This piece closes a small servo's gear room and hangs the servo in its tray; 50,000 a year. Heights are from the top edge of the 40.6 × 20.2 mm sleeve below, and plan positions from the output axis, 9.1 mm from one end on the centre line. It holds a 6 × 10 × 2.5 mm bearing at 9.2 mm, loaded with about 390 N, and 3.03 mm bushes, 1.5 mm long, for pins at 10.8 and 19.8 mm. A deck below, 38.8 × 18.4 mm, offers corner pads at 1.8 mm and 1.5 mm dowels at (5.6, 8) and (29.4, 0). Gears reach 9.1 mm high, the largest 8.0 mm in radius about the output. A 2 mm pin on that gear, 5.9 mm out, must stop 95° each way under 215 N. Four 2 mm screws rise 2.6 mm inside the corners to 6.3 mm. The tray's face is at 2.0 mm; grommets, 1.0 mm thick there, fit 4.5 mm holes on 49 × 10 mm. Horns turn above 13.1 mm.

One piece has to hold a bearing, two pin bushes, stops and ears in line, so I mould it in PA6-GF30, with walls of 1.1 mm and 0.5° of draft.

The roof slopes like a shallow gable, and only a 16.6 mm wide hump rises over the bearing and the bushes. The bearing seat is 0.03 mm under the ring, so it is never loose, and is relieved over the inner ring so that this can turn. A rib joins the two pin bosses.

One dowel enters a round hole and the other a slot 0.3 mm longer than wide, so that they do not fight over their spacing. The stops are shoulders that hang from the ceiling and run out into the side walls, outside the bearing's path. The wall is scalloped to 8.25 mm radius for the large gear.

The ears are 2.7 mm thick, each with a triangular rib to the end wall. Their holes open to the ends through 2.7 mm slots.

The model, in FreeCAD:

```python
"""Top cover. The origin is on the output axis, 14.6 mm below the top edge of the sleeve."""

import FreeCAD as App
import Part
from FreeCAD import Vector
from math import cos, radians, sin, sqrt, tan

CASE_LENGTH = 40.6
CASE_WIDTH = 20.2
CASE_RADIUS = 0.6
OUTPUT_FROM_END = 9.1
WALL = 1.1
DRAFT = 0.5
SEAM = 0.15  # broken edge where two case sections meet
SLEEVE_TOP = 14.6
ROOM_RADIUS = 1.3
REGISTER_RADIUS = 2.1
LIP = 0.8  # what is left of a wall round a register
SCREW_INSET = 2.6
GAP = 0.2  # of small reliefs and clearances
CABLE_END = -OUTPUT_FROM_END
MOTOR_END = CABLE_END + CASE_LENGTH
CASE_MIDDLE = CABLE_END + CASE_LENGTH / 2
SCREW_PLACES = [(CASE_MIDDLE + i * (CASE_LENGTH / 2 - SCREW_INSET), j * (CASE_WIDTH / 2 - SCREW_INSET)) for i in (-1, 1) for j in (-1, 1)]
ROOF = [(CABLE_END, 23.5), (2.4, 25.6), (MOTOR_END, 24.2)]  # x and height of the shoulders
ROOF_EDGE = 0.3
HUMP_WIDTH = 16.6
HUMP_TOP = 26.3
HUMP_DRAFT = 2
HUMP_EDGE = 0.2
RAMP_START = 24.5
RAMP_ANGLE = 28
STEP_TOP = 25.4
STEP_RADIUS = 1.8
BOSS_TOP = 27.1
BOSS_FOOT_D = 13.2
BOSS_TOP_D = 10.6
BOSS_EDGE = 1.5
GUSSET_WIDTH = 0.8
GUSSET_REACH = 6.2
SHAFT_HOLE_D = 6.3
LABEL_X = 15.3
LABEL_SIZE = 13.4
LABEL_RADIUS = 1
LABEL_DEPTH = 0.15
DIMPLE_D = 1.8
EAR_SPAN = 56
EAR_WIDTH = 19.4
EAR_RADIUS = 1.7
EAR_BOTTOM = 17.6
EAR_THICK = 2.7
EAR_EDGE = 0.2
MOUNT_PITCH = (49, 10)
MOUNT_HOLE_D = 4.5
MOUNT_SLOT = 2.7
RIB_WIDTH = 0.9
RIB_LENGTH = 3.6
RIB_HEIGHT = 1.8
MOTOR_PINION = (9, 0.3, 0.4, 0)
FIRST_WHEEL = (51, 0.3, -0.4, 0.05)
THIRD_PINION = (15, 0.4, 0.5, 0.02)
OUTPUT_WHEEL = (39, 0.4, -0.5, 0.02)
MIDDLE_X = (OUTPUT_WHEEL[0] + THIRD_PINION[0]) * OUTPUT_WHEEL[1] / 2
MOTOR_X = MIDDLE_X + (FIRST_WHEEL[0] + MOTOR_PINION[0]) * FIRST_WHEEL[1] / 2
DECK_BOTTOM = 14.2
DECK_PAD_TOP = 16.4
PAD_RADIUS = 1.8
LEAD_IN = 0.3
PILOT_PLAY = 0.02  # on the diameter of the dowels
DOWEL_PLACES = [(5.6, 8), (29.4, 0)]  # the first stands in a hole of the top cover, the second in a slot
DOWEL_D = 1.5
DOWEL_SLOT = 0.3  # how much longer than wide the slot is
DOWEL_BOSS_D = 3
DOWEL_HOLE_DEPTH = 4.5
PIN_D = 1.5  # m6, as hardened dowel pins are sold
PIN_HOLE_TOP = 25.45
PIN_BOSS_D = 5
BUSH_SEAT_D = 3
DECK_BUSH_LENGTH = 1.3
COVER_BUSH_LENGTH = 1.5
GEAR_GAP = 0.3  # between gears that overlap: more than their end play and their rocking on the pins
SCALLOP_PLAY = 0.25
THRUST_FACE = 0.1  # a thrust face stands up to this far proud
FIRST_WIDTH = 0.9
SECOND_WIDTH = 1.2
OUTPUT_WIDTH = 3.2
FIRST_PINION_Z = DECK_BOTTOM + DECK_BUSH_LENGTH
FIRST_Z = FIRST_PINION_Z + THRUST_FACE / 2
SECOND_Z = FIRST_Z + FIRST_WIDTH + GEAR_GAP
OUTPUT_Z = SECOND_Z + SECOND_WIDTH + GEAR_GAP
THIRD_Z = OUTPUT_Z + OUTPUT_WIDTH + GEAR_GAP
BELL_TOP = THIRD_Z - GEAR_GAP
COVER_SEATS = 23.8
STOP_PIN_D = 2
STOP_INNER = 5.25  # the upper bearing passes inside the stops
STOP_THICK = 3
STOP_Z = THIRD_Z + THRUST_FACE
TRAVEL = 95  # degrees each way to the stops
UPPER_BEARING = (6, 10, 2.5)
BEARING_GRIP = 0.03  # of the moulded seats
SPLINE_TOP = 30.9
SCREW_PILOT_D = 1.7
CASE_SCREW_LENGTH = 20
HEAD_RECESS = (3.3, 0.9)


def tip_diameter(gear):
    teeth, module, shift, _ = gear
    return module * (teeth + 2 + 2 * shift)


def edges_at(shape, z):
    """The edges whose centres lie at height z."""
    return [edge for edge in shape.Edges if abs(edge.CenterOfMass.z - z) < 1e-4]


def rounded_rectangle(x, y, length, width, radius, z, inset=0):
    length, width, radius = length - 2 * inset, width - 2 * inset, radius - inset
    arcs = []
    for n, (i, j) in enumerate([(1, 1), (-1, 1), (-1, -1), (1, -1)]):
        centre = Vector(x + i * (length / 2 - radius), y + j * (width / 2 - radius), z)
        angles = [radians(90 * n + turn) for turn in (0, 45, 90)]
        arcs.append([centre + Vector(radius * cos(a), radius * sin(a), 0) for a in angles])
    edges = []
    for n, arc in enumerate(arcs):
        edges.append(Part.Arc(*arc).toShape())
        edges.append(Part.LineSegment(arc[2], arcs[(n + 1) % 4][0]).toShape())
    return Part.Wire(edges)


def slot(start, end, radius, z, inset=0):
    """A slot between the centres of its round ends."""
    a, b = Vector(start[0], start[1], z), Vector(end[0], end[1], z)
    along = (b - a).normalize() * (radius - inset)
    across = Vector(-along.y, along.x, 0)
    return Part.Wire([
        Part.LineSegment(a - across, b - across).toShape(),
        Part.Arc(b - across, b + along, b + across).toShape(),
        Part.LineSegment(b + across, a + across).toShape(),
        Part.Arc(a + across, a - along, a - across).toShape(),
    ])


def prism(outline, sizes, z, height, draft=0):
    """Stands on the outline at height z and narrows upwards by the draft."""
    foot = outline(*sizes, z)
    if not draft:
        return Part.Face(foot).extrude(Vector(0, 0, height))
    return Part.makeLoft([foot, outline(*sizes, z + height, height * tan(radians(draft)))], True, True)


def drafted_pin(x, y, z, radius, height):
    return Part.makeCone(radius, radius - height * tan(radians(DRAFT)), height, Vector(x, y, z))


def keyhole(x, y, radius, width, end, z, height):
    """A round with a straight slot from it to x = end."""
    side = 1 if end > x else -1
    mouth = x + side * sqrt(radius**2 - (width / 2) ** 2)
    low, high = y - width / 2, y + width / 2
    arc = Part.Arc(Vector(mouth, low, z), Vector(x - side * radius, y, z), Vector(mouth, high, z))
    sides = Part.makePolygon([Vector(mouth, high, z), Vector(end, high, z), Vector(end, low, z), Vector(mouth, low, z)])
    return Part.Face(Part.Wire([arc.toShape(), *sides.Edges])).extrude(Vector(0, 0, height))


def side_prism(points, width):
    """From a polygon in side view, half the width to each side."""
    corners = [Vector(x, -width / 2, z) for x, z in points]
    return Part.Face(Part.makePolygon(corners + corners[:1])).extrude(Vector(0, width, 0))


def case_outline(inset=0, radius=CASE_RADIUS):
    return CASE_MIDDLE, 0, CASE_LENGTH - 2 * inset, CASE_WIDTH - 2 * inset, radius


def corner_pads(height):
    """A pad round each case screw, filling its corner of the room."""
    size = 2 * (SCREW_INSET + PAD_RADIUS)
    return [
        prism(rounded_rectangle, (CASE_MIDDLE + i * CASE_LENGTH / 2, j * CASE_WIDTH / 2, size, size, PAD_RADIUS), DECK_PAD_TOP, height, -DRAFT)
        for i in (-1, 1) for j in (-1, 1)
    ]


def hump_outline(z, inset=0):
    radius, end = HUMP_WIDTH / 2 - inset, MOTOR_END - WALL - inset
    arc = Part.Arc(Vector(0, radius, z), Vector(-radius, 0, z), Vector(0, -radius, z))
    sides = Part.makePolygon([Vector(0, -radius, z), Vector(end, -radius, z), Vector(end, radius, z), Vector(0, radius, z)])
    return Part.Wire([arc.toShape(), *sides.Edges])


def above_roof(drop=0):
    """All that lies over the shoulders."""
    return side_prism([*[(x, z - drop) for x, z in ROOF], (MOTOR_END, SPLINE_TOP), (CABLE_END, SPLINE_TOP)], 2 * CASE_WIDTH)


def above_ramp(drop=0):
    corner = Vector(RAMP_START - CASE_WIDTH, -CASE_WIDTH, HUMP_TOP - drop)
    block = Part.makeBox(2 * CASE_WIDTH, 2 * CASE_WIDTH, CASE_WIDTH, corner)
    return block.rotated(Vector(RAMP_START, 0, HUMP_TOP), Vector(0, 1, 0), RAMP_ANGLE)


def gear_hump():
    """The raised top of the cover: round about the output, ramped over the motor, on a rounded step."""
    foot = ROOF[0][1] - ROOF_EDGE
    flare = (HUMP_TOP - foot) * tan(radians(HUMP_DRAFT))
    hump = Part.makeLoft([hump_outline(foot, -flare), hump_outline(HUMP_TOP)], True, True)
    hump = hump.cut(above_ramp())
    hump = hump.makeFillet(HUMP_EDGE, edges_at(hump, HUMP_TOP))
    step_width = HUMP_WIDTH - HUMP_EDGE
    step = Part.makeBox(OUTPUT_FROM_END + ROOF[1][0], step_width, STEP_TOP - foot, Vector(CABLE_END + SEAM, -step_width / 2, foot))
    step = step.makeFillet(STEP_RADIUS, [edge for edge in edges_at(step, STEP_TOP) if edge.CenterOfMass.x < CABLE_END + SEAM + 0.01])
    return hump.fuse(step).removeSplitter()


def gear_room():
    """The hollow of the top cover, round its bosses, ribs and stops"""
    ceiling = HUMP_TOP - WALL
    height = ceiling - DECK_PAD_TOP
    hump_room = Part.Face(hump_outline(BELL_TOP, WALL)).extrude(Vector(0, 0, ceiling - BELL_TOP))
    hump_room = hump_room.cut(above_ramp(WALL))
    room = prism(rounded_rectangle, case_outline(WALL, ROOM_RADIUS), DECK_PAD_TOP, height, DRAFT)
    room = room.cut(above_roof(WALL)).fuse(hump_room).removeSplitter()
    # screw bosses, a scallop for the output gear, and the rebate that takes the deck
    room = room.cut(corner_pads(height))
    scallop = drafted_pin(0, 0, DECK_PAD_TOP, tip_diameter(OUTPUT_WHEEL) / 2 + SCALLOP_PLAY, THIRD_Z + GAP - DECK_PAD_TOP)
    rebate = prism(rounded_rectangle, case_outline(LIP, REGISTER_RADIUS), SLEEVE_TOP, DECK_PAD_TOP - SLEEVE_TOP)
    room = room.fuse(scallop).fuse(rebate).removeSplitter()
    # dowel bosses, each run out into its wall
    for (x, y), (i, j), more in zip(DOWEL_PLACES, ((0, 1), (1, 0)), (0, DOWEL_SLOT)):
        start = (x - i * more / 2, y - j * more / 2)
        end = (x + i * (DOWEL_BOSS_D + more / 2), y + j * (DOWEL_BOSS_D + more / 2))
        room = room.cut(prism(slot, (start, end, DOWEL_BOSS_D / 2), DECK_PAD_TOP, height, -DRAFT))
    # bearing boss, pin bosses and the rib between them
    boss_height = ceiling - COVER_SEATS
    room = room.cut([
        Part.makeCylinder(UPPER_BEARING[1] / 2 + WALL, boss_height, Vector(0, 0, COVER_SEATS)),
        Part.makeCylinder(PIN_BOSS_D / 2, boss_height, Vector(MIDDLE_X, 0, COVER_SEATS + THRUST_FACE)),
        keyhole(MOTOR_X, 0, PIN_BOSS_D / 2, RIB_WIDTH, 0, COVER_SEATS + THRUST_FACE, boss_height),
    ])
    # stops for the pin in the output gear
    for side in (1, -1):
        corner = Vector(STOP_INNER, -side * (STOP_PIN_D + STOP_THICK) / 2 - STOP_THICK / 2, STOP_Z)
        stop = Part.makeBox(CASE_WIDTH / 4, STOP_THICK, ceiling - STOP_Z, corner)
        room = room.cut(stop.rotated(Vector(0, 0, 0), Vector(0, 0, 1), side * (180 - TRAVEL)))
    return room.removeSplitter()


def make_ears():
    ear_top = EAR_BOTTOM + EAR_THICK
    ears = prism(rounded_rectangle, (CASE_MIDDLE, 0, EAR_SPAN, EAR_WIDTH, EAR_RADIUS), EAR_BOTTOM, EAR_THICK)
    ears = ears.cut([
        keyhole(CASE_MIDDLE + i * MOUNT_PITCH[0] / 2, j * MOUNT_PITCH[1] / 2, MOUNT_HOLE_D / 2, MOUNT_SLOT, CASE_MIDDLE + i * EAR_SPAN, EAR_BOTTOM, EAR_THICK)
        for i in (-1, 1) for j in (-1, 1)
    ])
    ears = ears.makeFillet(EAR_EDGE, edges_at(ears, ear_top))
    foot = CASE_LENGTH / 2 + RIB_LENGTH
    rib_top = RIB_HEIGHT + SEAM
    head = foot - rib_top * RIB_LENGTH / RIB_HEIGHT
    rib = side_prism([
        (CASE_MIDDLE - foot, ear_top),
        (CASE_MIDDLE + foot, ear_top),
        (CASE_MIDDLE + head, ear_top + rib_top),
        (CASE_MIDDLE - head, ear_top + rib_top),
    ], RIB_WIDTH)
    return ears.fuse(rib).removeSplitter()


def make_top_cover():
    sleeve = prism(rounded_rectangle, case_outline(), SLEEVE_TOP, EAR_BOTTOM - SLEEVE_TOP)
    sleeve = sleeve.makeChamfer(SEAM, edges_at(sleeve, SLEEVE_TOP))
    case = prism(rounded_rectangle, case_outline(), EAR_BOTTOM, HUMP_TOP - EAR_BOTTOM, DRAFT)
    case = case.cut(above_roof())
    # all edges of the shoulders but the ridge
    shoulders = [edge for edge in case.Edges if edge.CenterOfMass.z > ROOF[0][1] - SEAM]
    case = case.makeFillet(ROOF_EDGE, [edge for edge in shoulders if abs(edge.CenterOfMass.x - ROOF[1][0]) > 0.01])
    cover = sleeve.fuse(case).removeSplitter()
    cover = cover.fuse(gear_hump()).removeSplitter()
    cover = cover.fuse(make_ears()).removeSplitter()
    # shaft boss with four gussets
    boss = Part.makeCone(BOSS_FOOT_D / 2, BOSS_TOP_D / 2, BOSS_TOP - HUMP_TOP, Vector(0, 0, HUMP_TOP))
    boss = boss.makeFillet(BOSS_EDGE, edges_at(boss, BOSS_TOP))
    cover = cover.fuse(boss).removeSplitter()
    reach = GUSSET_REACH - GUSSET_WIDTH / 2
    gussets = [
        prism(slot, ((-i * reach, -j * reach), (i * reach, j * reach), GUSSET_WIDTH / 2), HUMP_TOP, BOSS_TOP - HUMP_TOP - SEAM)
        for i, j in ((1, 0), (0, 1))
    ]
    cover = cover.fuse(gussets[0].fuse(gussets[1]).removeSplitter()).removeSplitter()
    # label recess with a dimple in its middle
    label_floor = HUMP_TOP - LABEL_DEPTH
    cover = cover.cut(prism(rounded_rectangle, (LABEL_X, 0, LABEL_SIZE, LABEL_SIZE, LABEL_RADIUS), label_floor, LABEL_DEPTH))
    cover = cover.cut(Part.makeCone(DIMPLE_D / 4, DIMPLE_D / 2, 2 * LABEL_DEPTH, Vector(LABEL_X, 0, label_floor - 2 * LABEL_DEPTH)))
    cover = cover.cut(gear_room())
    # bearing seat, relieved over the inner ring
    seat = Vector(0, 0, COVER_SEATS)
    for hole in (
        Part.makeCylinder((UPPER_BEARING[1] - BEARING_GRIP) / 2, UPPER_BEARING[2], seat),
        Part.makeCone(UPPER_BEARING[1] / 2 + LEAD_IN, UPPER_BEARING[1] / 2 - LEAD_IN, 2 * LEAD_IN, seat),
        Part.makeCylinder(sum(UPPER_BEARING[:2]) / 4, UPPER_BEARING[2] + THRUST_FACE, seat),
        Part.makeCylinder(SHAFT_HOLE_D / 2, SPLINE_TOP - COVER_SEATS, seat),
    ):
        cover = cover.cut(hole)
    # bush seats and pin holes
    for x in (MIDDLE_X, MOTOR_X):
        seat = Vector(x, 0, COVER_SEATS)
        cover = cover.cut(Part.makeCylinder(BUSH_SEAT_D / 2, COVER_BUSH_LENGTH, seat))
        cover = cover.cut(Part.makeCylinder(PIN_D / 2 + GAP, PIN_HOLE_TOP - COVER_SEATS, seat))
    # hole and slot for the deck's dowels
    dowel_radius = (DOWEL_D + PILOT_PLAY) / 2
    cover = cover.cut(drafted_pin(*DOWEL_PLACES[0], DECK_PAD_TOP, dowel_radius, DOWEL_HOLE_DEPTH))
    x, y = DOWEL_PLACES[1]
    ends = (x - DOWEL_SLOT / 2, y), (x + DOWEL_SLOT / 2, y)
    cover = cover.cut(prism(slot, (*ends, dowel_radius), DECK_PAD_TOP, DOWEL_HOLE_DEPTH, DRAFT))
    # pilot holes of the case screws
    pilot_depth = HEAD_RECESS[1] + CASE_SCREW_LENGTH + 1 - DECK_PAD_TOP
    cover = cover.cut([drafted_pin(x, y, DECK_PAD_TOP, SCREW_PILOT_D / 2, pilot_depth) for x, y in SCREW_PLACES])
    return cover.removeSplitter()


result = make_top_cover()
Part.show(result)
```
